Each of a service robot's two forearms is closed by two covers, which a technician must be able to take off with the arm in place. One part should serve all four positions: 400 a year. Datum: elbow axis along x; z runs down the arm.

- Screw seats on the arm's core: at radius 31, z 62.5, for 2.9 mm tapping screws, and at radius 27, z 171.5, for M3 screws; both at +x and −x.
- Contents: down to z 59 the elbow's servo in its cradle, up to radius 32, with its leads beside it in the ball; then up to radius 32 from z 59 to 95, 30 to z 139, 28.5 to z 175 and 25.5 to z 218. At the screw seats nothing stands out beyond them.
- The elbow bends 100 degrees between two fixed cheeks, whose inner faces are at x ±29.8 and whose outsides belong to a ball of 47 mm radius. From 24 mm above the axis they join in a shell that takes in the top of the forearm's ball. One screw holds each cheek, which comes off sideways.
- The wrist, 31 mm across, turns inside the lower end at z 230.
- No finger-sized gaps, no visible cables. The covers carry no arm load, only a visitor's grip.
- Indoors, in plain view.

Two equal halves, one turned half round, need a screw pattern that survives the turn. Each half therefore has one lug at the upper seat on one side and one at the lower seat on the other. The 10 mm lugs reach across the parting face, and the opposite half has 10.4 mm clearance for them. Four screws hold an arm's pair. The elbow's cheeks come off first, because on a straight arm their shell holds the top 22 mm of the ball; then each half comes off by itself.

The outside is a ball of 46 mm radius at the elbow, then a cone from 38 mm radius to 30.5. The wall is 2.2 mm over most of its length, which clears the contents. The ball is cut to 58 mm wide, 0.8 mm clear of each cheek, and its rims are blunted. At the wrist the end closes to a 33 mm hole, 1 mm clear all round.

I print it in ABS with its parting face down, in fine layers, then sand and paint it. The lugs stand 5 mm proud of that face, so its edges need support up from the bed, as does the inside of the shell. It is 276 mm long, so it is drawn turned by 51 degrees, to lie from corner to corner of the bed.

The model, in build123d:

```python
"""Forearm cover. Front or back half of the forearm with the elbow's ball; each half has a lug at two opposite corners.

Here z runs up the arm from the elbow axis, so places down the arm are negative; the finished half is then turned about y for the printer's bed.
"""

import math
from build123d import *

FOREARM = 216
COVER = 2.2
ELBOW_R = 47
TONGUE = 29  # half width of the ball that turns between two cheeks
FOREARM_TOP, FOREARM_R, CUFF_R, CUFF_END, WRIST_R = 43, 38, 30.5, 230, 15.5
CLEAR = {2: 2.4, 2.5: 2.9, 3: 3.4, 4: 4.5, 5: 5.5, 6: 6.6, 8: 9, 10: 11}
FLANGE_D = 54
FLANGE_T = 7
CARTRIDGE = 48
CRADLE_BASE = 59
WRIST_PLATE = FOREARM - CARTRIDGE
RACK_R = 31
RACK_DISC = 7


def block(x0, x1, y0, y1, z0, z1):
    return Solid.make_box(abs(x1 - x0), abs(y1 - y0), abs(z1 - z0), Plane(origin=(min(x0, x1), min(y0, y1), min(z0, z1))))


def rod(d, start, along, length):
    return Solid.make_cylinder(d / 2, length, Plane(origin=start, z_dir=along))


def knob(ball_r, waist, end, inset=0):
    """A ball on a limb that runs down z through waist points (radius, distance)."""
    r, (neck, _) = ball_r - inset, waist[0]
    joint = -math.sqrt(r**2 - (neck - inset) ** 2)
    points = [(neck - inset, 0, joint), *((q - inset, 0, -d) for q, d in waist[1:]), (0, 0, -end), (0, 0, r)]
    edges = [Edge.make_three_point_arc((0, 0, r), (r, 0, 0), points[0]), *(Edge.make_line(a, b) for a, b in zip(points, points[1:]))]
    return Solid.revolve(Face(Wire(edges)), 360, Axis.Z)


FOREARM_LUGS = [(1, RACK_R, -CRADLE_BASE - RACK_DISC / 2), (-1, FLANGE_D / 2, -WRIST_PLATE - FLANGE_T / 2)]  # side, seat, height
BED_SKEW = 51  # the forearm cover lies across the printer's bed from corner to corner

cuff = [(CUFF_R, 212), (CUFF_R - 0.8, 217), (CUFF_R - 3, 222), (CUFF_R - 6.5, 226.5)]
outside = knob(ELBOW_R - 1, [(FOREARM_R - 0.7, 0), (FOREARM_R - 0.7, FOREARM_TOP), (FOREARM_R, FOREARM_TOP), *cuff, (WRIST_R + 3, CUFF_END)], CUFF_END)
room = [(FOREARM_R - 0.4, 0), (FOREARM_R - 0.4, FOREARM_TOP + 9), (CUFF_R, 211.8), (CUFF_R - 0.7, 216.3), (CUFF_R - 2.7, 220.8), (CUFF_R - 5.8, 224.7), (WRIST_R + 1 + COVER, CUFF_END - 1.8), (WRIST_R + 1 + COVER, CUFF_END + 1)]
lugs = [rod(10, (s * seat, 0, z), (s, 0, 0), 20) for s, seat, z in FOREARM_LUGS]
with BuildPart() as cover:
    add(outside)
    add(block(-60, 60, -60, -0.1, -250, 60) + lugs, mode=Mode.INTERSECT)
    add(knob(ELBOW_R - 1, room, CUFF_END + 1, COVER) - lugs, mode=Mode.SUBTRACT)
    add([block(s * TONGUE, s * 60, -60, 60, -37.2, 60) for s in (-1, 1)], mode=Mode.SUBTRACT)
    add(rod(68, (-TONGUE, 0, 0), (1, 0, 0), 2 * TONGUE), mode=Mode.SUBTRACT)  # blunts the ball's rims
    for s, seat, z in FOREARM_LUGS:
        add([rod(10.4, (-s * 20, 0, z), (-s, 0, 0), 30), rod(CLEAR[3], (s * 20, 0, z), (s, 0, 0), 30)], mode=Mode.SUBTRACT)
        add(rod(6.2, (s * (seat + 2.4), 0, z), (s, 0, 0), 20), mode=Mode.SUBTRACT)
with BuildPart() as laid:
    add(cover.part.rotate(Axis.Y, BED_SKEW))
    add(block(-260, 260, -60, 10, -260, 260), mode=Mode.INTERSECT)

result = laid.part
```
